One of two side plates that hold a cutter's housing on a stainless arm. y is up from the blade's axis, z runs along it from the housing's front face toward the operator.

- Arm: box tube 30 × 40, passing square through the plate and tilted 15 degrees. Its middle is at y −41, z 55.5; its top face runs from (−25.6, 35.8) to (−17.8, 64.8).
- Housing, against the inner side: M4 threads at (−12, 10), (3, 10) and (3, 33).
- A cross plate, z 76 to 116, ties the two side plates at y −51.
- A folded hood slides down over the outer side with 0.3 mm of play. Its M4 screws come in at (−38, 14) and (−38, 104). Inside it there is room from y −52 to 30 and up to z 119.
- Each plate takes half of a 300 N push at the blade.
- 150 a year, washed often.

The arm is stainless, so a 304 plate can be welded straight to it. It is laser-cut from 4 mm sheet, 63 × 114 mm with 3 mm corners.

The plate straddles the arm. Its notch is open downward, tilted with the tube and 0.3 mm larger on each side, so the plate drops on and can be lined up before welding. Some 30 mm of metal stay above the arm's upper corner.

The three holes for the housing's screws are countersunk from outside. Raised heads would stop the hood, which has only 0.3 mm of play. So would a weld bead along the notch: on the outer side the weld to the arm is therefore ground flush, right into the corner against the tube. Grinding takes the bead away, so the weld is melted at least 1 mm deep into the joint. That is enough: half the push, 150 N at the blade's edge, some 84 mm from the arm's middle, makes 12.6 N m, or 420 N on each side of the 30 mm tube. Even if the shorter side, 26 mm long, takes the 150 N as well, its 26 mm² see 22 MPa, and 304 bears over 100 in shear. The hood's own screws go into two M4 threads cut in the plate; 4 mm gives them more than five turns.

CAD program (CadQuery, mm):

```python
"""Right head cheek."""

import cadquery as cq

CLEAR = {3: 3.4, 4: 4.5, 5: 5.5, 6: 6.6}  # ISO 273 clearance holes
COLUMN_AT = (-264, -336, 168)
ARM_Y = 35
ARM_Z = 844
ARM_D = 30
ARM_H = 40
HEAD_AT, HEAD_TILT = (0, -258, 1066), 15
FIT_UP = 0.3
HEAD_CHEEK_T = 4
HEAD_CHEEK_Y = (-51, 12)
HEAD_CHEEK_Z = (2, 116)
HOUSING_SCREWS = [(-12, 10), (3, 10), (3, 33)]
HOOD_SCREWS = [(-38, 104), (-38, 14)]

HEAD = cq.Plane(cq.Location(cq.Vector(*HEAD_AT), cq.Vector(1, 0, 0), 90 + HEAD_TILT))


def span(size, middle=0.0):
    return middle - size / 2, middle + size / 2


def arm_notch(play, above=0.0):
    """The arm's section as the head sees it, open downward: points of (y, z)."""
    ys, top, bottom = span(ARM_D + 2 * play, ARM_Y), ARM_Z + ARM_H / 2 + above, ARM_Z - ARM_H
    corners = [(ys[0], bottom), (ys[0], top), (ys[1], top), (ys[1], bottom)]
    seen = [HEAD.toLocalCoords(cq.Vector(*COLUMN_AT) + cq.Vector(0, y, z)) for y, z in corners]
    return [(p.y, p.z) for p in seen]


cheek = (
    cq.Workplane("YZ")
    .center(sum(HEAD_CHEEK_Y) / 2, sum(HEAD_CHEEK_Z) / 2)
    .rect(HEAD_CHEEK_Y[1] - HEAD_CHEEK_Y[0], HEAD_CHEEK_Z[1] - HEAD_CHEEK_Z[0])
    .extrude(HEAD_CHEEK_T)
    .edges("|X")
    .fillet(3)
)

# welded to the arm, 1 mm deep, and ground flush outside for the hood
cheek = cheek.cut(cq.Workplane("YZ").polyline(arm_notch(FIT_UP)).close().extrude(HEAD_CHEEK_T))

# Holes for ISO 10642 M4 screws
cheek = (
    cheek.faces(">X")
    .workplane(origin=(0, 0, 0))
    .pushPoints(HOUSING_SCREWS)
    .cskHole(CLEAR[4], 9, 90)
)

cheek = cheek.faces(">X").workplane(origin=(0, 0, 0)).pushPoints(HOOD_SCREWS).hole(4)  # M4

result = cheek
```
